A detector on an underwater crawler sits in a narrow sealed box, and this part closes it. Positions are from the box's centre; aft is positive.

- The box is 62 x 245 mm outside with 5.5 mm walls. Its opening is 51 x 234 mm with 22 mm corner radii.
- Its rim has an O-ring in a groove and four M4 threads, at 25 mm to each side and 116.5 mm fore and aft.
- A cable connector sits at +85.5 mm on the centreline. It has a 7/16-20 stem 19 mm long, must be free to turn before its 6.35 mm nut is tightened, and seals on the top face.
- Two electrical feed-throughs with M8 threads sit at -49.5 and +40.5 mm.
- At 10 m depth, 0.1 MPa presses on every side, and the long walls tend to bow inwards.
- Twelve are needed a year.

The weak point is the box's long walls, not the lid: under pressure their upper edges want to move in, and would drag the O-ring in their groove along the cover's underside. So the cover has a spigot, 50.8 x 233.8 mm and 6 mm deep, that stands 0.1 mm inside the walls and props them.

The plate above it is 6 mm thick and matches the box's outline. Where the spigot is, the metal is 12 mm thick. That gives the M8 feed-throughs a long thread and still leaves room for the connector's nut on its 19 mm stem. The connector's hole is plain, 11.3 mm, so it can be turned to its cable first.

Four countersunk M4 holes in the corners lie outside the O-ring. I mill the cover from 6061 plate on both sides and drill it in a jig; a mould or casting pattern makes no sense for twelve a year.

CAD program (OpenSCAD, mm):

```openscad
// Box cover. Its spigot props the box's long walls at depth, and keeps the cover flat on the O-ring.

$fn = 96;
eps = 0.01;

CLEAR = [[3, 3.4], [4, 4.5], [5, 5.5], [6, 6.6], [8, 9]];  // ISO 273, medium
SUNK_HEAD = 2.24;  // ISO 10642 head, in diameters
SPIGOT_PLAY = 0.1;
SIDES = [1, -1];  // left, right
PORT_HOLE = 11.3;
BOX = [62, 245, 103];
BOX_Y = -35.5;
BOX_WALL = 5.5;
BOX_R = 22;
BOX_COVER_T = 6;
BOX_SCREWS = [for (s = SIDES, t = SIDES) [s * (BOX[0] / 2 - 6), t * (BOX[1] / 2 - 6)]];
BOX_SPIGOT = 6;
TOP_PORT_Y = 50;
LINK_YS = [-85, 5];

module slab(w, l, r, z0, z1) {
    translate([0, 0, z0])
        linear_extrude(z1 - z0)
            offset(r)
                square([w - 2 * r, l - 2 * r], center = true);
}

module drilled(d, depth) {
    translate([0, 0, -depth - eps])
        cylinder(d = d, h = depth + 2 * eps);
}

module countersunk(m, depth) {
    clear = lookup(m, CLEAR);
    sink = (SUNK_HEAD * m - clear) / 2;
    drilled(clear, depth);
    translate([0, 0, -sink])
        cylinder(r1 = clear / 2, r2 = SUNK_HEAD * m / 2 + eps, h = sink + eps);
}

inset = BOX_WALL + SPIGOT_PLAY;
depth = BOX_COVER_T + BOX_SPIGOT;

difference() {
    union() {
        slab(BOX[0], BOX[1], 3, -BOX_COVER_T, 0);
        slab(BOX[0] - 2 * inset, BOX[1] - 2 * inset, BOX_R, -depth, -BOX_COVER_T + eps);
    }
    for (p = BOX_SCREWS)
        translate(p) countersunk(4, BOX_COVER_T);
    translate([0, TOP_PORT_Y - BOX_Y]) drilled(PORT_HOLE, depth);
    for (y = LINK_YS)
        translate([0, y - BOX_Y]) drilled(8, depth);
}
```
